Each seat of a motion ride has a raised bolster on both sides of its cushion, to hold the rider's thighs. Design the skin that riders touch. Its foam core will be moulded to suit.

- The bolster lies on a flat steel pan, centred 193 mm from the seat's middle. The next seat's middle is 466 mm from this one's.
- The pan reaches 221 mm from the seat's middle. The bolster's front end overhangs the pan's front edge by 29 mm.
- The cushion between the bolsters is 308 mm wide and 81 mm high.
- A 22 mm frame tube runs along the pan under the bolster and comes out at its rear end.
- Riders climb in over the front end, and lap belts rub across the top.
- One shape must serve left and right.
- Yearly need: 720.

One shape for both sides means a symmetrical section. It is 78 mm wide, so it meets the cushion on one side and leaves 2 mm to the next seat's bolster on the other.

The crest is 131 mm high, 50 mm above the cushion, which holds the thighs. The front rises in a long curve of 165 mm, so that riders can slide over it. Toward the rear the height falls to 87 mm before the end rounds off.

The skin is 1 mm imitation leather, stretched over the foam's shape, glued and trimmed. It wipes clean and stands the belts' rubbing.

Two places stay open. The underside needs no skin where it lies on the pan. But its front 29 mm and its outer 11 mm overhang the pan, and a skin that ended at the lower edge would leave the foam bare there. So it has flaps, folded under the foam and glued: 45 mm along the front edge and up to 18 mm along both sides, mitred where they meet. Between them runs a straight opening 42 mm wide, which takes the 22 mm tube up to 10 mm off the middle. The side flaps narrow to 3 mm at the cut, because the bolster narrows to 48 mm there: full flaps would leave only 12 mm for the tube. The foam is moulded 1 mm shallower over the flaps, so that the bolster lies flat on the pan. The rear end is trimmed off square, which leaves an opening about 40 mm high for the 22 mm tube. A closed end would have to be cut and sewn round the tube on every seat.

CAD program (CadQuery, mm):

```python
"""Bolster cover. x runs from front to rear, with the pan's front edge at x = 5; y = 0 is the bolster's own middle, 193 from the seat's; z = 0 is the top of the pan."""

import math
import cadquery as cq

SIDES = (1, -1)
HIDE_T = 1
BOLSTER = [(-26, -39, 39, 128, 2.8), (175, -39, 39, 132, 2.8), (260, -38, 38, 118, 2.8), (345, -30, 30, 88, 2.8)]
FOAM_DRAFT = 2
OPENING = (21, 42)  # in the bolster's underside, between the flaps: from, width


def section(x, y0, y1, height, n):
    """Half a superellipse across x on a flat back, with draft; n is 2 for an ellipse, 6 for nearly square."""
    y, half = (y0 + y1) / 2, (y1 - y0) / 2
    lean = math.tan(math.radians(FOAM_DRAFT)) * height
    turns = [k * math.pi / 400 for k in range(401)]
    rise = [abs(math.sin(t)) ** (2 / n) if 0 < k < 400 else 0 for k, t in enumerate(turns)]
    fine = [cq.Vector(x, y + (half - lean * r) * math.copysign(abs(math.cos(t)) ** (2 / n), math.cos(t)), height * r - 1) for t, r in zip(turns, rise)]
    run = [0]
    for a, b in zip(fine, fine[1:]):
        run.append(run[-1] + (b - a).Length)
    points = [fine[0]]
    for k in range(1, 16):
        s = run[-1] * k / 16
        i = next(j for j in range(400) if run[j + 1] > s)
        points.append(fine[i] + (fine[i + 1] - fine[i]) * ((s - run[i]) / (run[i + 1] - run[i])))
    points.append(fine[-1])
    ways = [cq.Vector(0, -lean, way * height).normalized() * (run[-1] / 16) for way in SIDES]
    arch = cq.Edge.makeSpline(points, tangents=ways, parameters=list(range(17)), scale=False)
    return cq.Wire.assembleEdges([arch, cq.Edge.makeLine(fine[-1], fine[0])])


def rounded(row, depth, narrow):
    """Rows that close an end over depth; narrow is the share of the width that goes with the height."""
    x, y0, y1, height, n = row
    y = (y0 + y1) / 2
    return [(x + depth * (1 - math.sqrt(1 - f * f)), *(y + (edge - y) * (1 - narrow * (1 - f)) for edge in (y0, y1)), height * f, n) for f in (0.15, 0.3, 0.45, 0.6, 0.72, 0.83, 0.92, 0.97, 1)]


def even(rows, count=40):
    """Rows at even steps, on curves that pass through the given ones and never overshoot them."""
    steps = [math.hypot(b[0] - a[0], max(abs(v - u) for u, v in zip(a[1:4], b[1:4]))) for a, b in zip(rows, rows[1:])]
    rates = [[(v - u) / h for u, v in zip(a, b)] for a, b, h in zip(rows, rows[1:], steps)]
    slopes = [rates[0], *([2 * p * q / (p + q) if p * q > 0 else 0 for p, q in zip(a, b)] for a, b in zip(rates, rates[1:])), rates[-1]]
    out = []
    for i in range(count):
        s, k = i * sum(steps) / (count - 1), 0
        while k < len(steps) - 1 and s > steps[k]:
            s, k = s - steps[k], k + 1
        t, h = s / steps[k], steps[k]
        out.append([(1 + 2 * t) * (1 - t) ** 2 * a + t * (1 - t) ** 2 * h * p + t * t * (3 - 2 * t) * b + t * t * (t - 1) * h * q for a, b, p, q in zip(rows[k], rows[k + 1], slopes[k], slopes[k + 1])])
    return out


def pillow(rows, start, end, under=0):
    """A smooth body along x with a flat back on z = under; start and end are (depth, narrow) of its rounded ends. under: how far inside the rows it stays."""
    rows = [(x + under * ((k == 0) - (k == len(rows) - 1)), y0 + under, y1 - under, height - under, n) for k, (x, y0, y1, height, n) in enumerate(rows)]
    rows = rounded(rows[0], start[0] - under, start[1]) + rows[1:-1] + rounded(rows[-1], under - end[0], end[1])[::-1]
    loft = cq.Solid.makeLoft([section(*row) for row in even(rows)])
    above = cq.Workplane("XY", origin=(150, 0, under)).box(500, 200, 200, centered=(True, True, False))
    return cq.Workplane(obj=loft).intersect(above)


FORM = (BOLSTER, (165, 0.2), (45, 0.4))
rear = BOLSTER[-1][0]
front, width = OPENING

# The foam's room where its cover folds under it, with a straight opening from front to the rear end
foam = pillow(*FORM, under=HIDE_T)
opening = cq.Workplane("XY", origin=(front, 0, 0)).box(rear - front, width, 3 * HIDE_T, centered=(False, True, True))

# It is open at the end, where the frame comes out
beyond = cq.Workplane("XY", origin=(rear - 6, 0, 0)).box(50, 200, 400, centered=(False, True, True))

result = pillow(*FORM).cut(foam).cut(opening).cut(beyond)
```
